- Fixed end stop for a robot arm's reach. The arm swings over it, and a urethane buffer at either end of a groove in the arm's underside runs against it.
- Datum: top face of the mast's cap, which is 304, 5 mm thick, with an 8 mm hole 41 mm from the mast's axis. Part of the mast's head lies against the cap's underside there.
- The arm's underside passes 1 mm above the cap. The groove is 15 mm wide on the same 41 mm radius, and its roof is 7 mm above the cap. The buffers fill its width and height.
- Worst steady load: the drive's peak of 54 N m at 41 mm, so 1,320 N sideways, from either side.
- It must not work loose under the moving arm.
- Cleanroom air, alcohol wiping. 300 a year.

A turned 304 stud, pressed into the cap, has no thread that could loosen out of sight under the arm.

The groove sizes the head. At 14 mm across it passes with 0.5 mm free on each side, and at 6.5 mm high it stays 0.5 mm below the roof. It so meets the buffer over nearly its full height.

The push acts about 3.75 mm above the cap. On the shank alone that is 1,320 x 3.75 = 4,950 N mm, or 97 MPa in bending, about half of what 304 bears before it yields. The head's shoulder on the cap helps further.

The shank is 8.04 mm across, 0.04 mm over its hole. It is 4.8 mm long in a 5 mm cap, so it cannot stand out below and hold the cap off the mast's head. Chamfers of 0.5 mm lead it into the hole and take the edge off the head.

The model, in build123d:

```python
"""Reach stud."""

from build123d import *

REACH_STUD = (14, 6.5)  # head of the stop: diameter, height
REACH_STUD_SHANK = (8, 4.8)  # diameter, length
LEAD_IN = 0.5
PRESS = 0.02  # added to the shank's radius, so that its hole grips it
STANDING = (Align.CENTER, Align.CENTER, Align.MIN)


def disc(d, z0, z1, at=(0, 0), mode=Mode.ADD):
    with Locations((*at, z0)):
        Cylinder(d / 2, z1 - z0, align=STANDING, mode=mode)


def rim(part, d, z):
    return [e for e in part.edges().filter_by(GeomType.CIRCLE) if abs(e.radius - d / 2) < 0.01 and abs(e.arc_center.Z - z) < 0.01]


(head_d, head_h), shank_d, shank_l = REACH_STUD, REACH_STUD_SHANK[0] + 2 * PRESS, REACH_STUD_SHANK[1]
with BuildPart() as stud:
    disc(head_d, 0, head_h)
    disc(shank_d, -shank_l, 0)
    chamfer(rim(stud, head_d, head_h) + rim(stud, shank_d, -shank_l), LEAD_IN)

result = stud.part
```
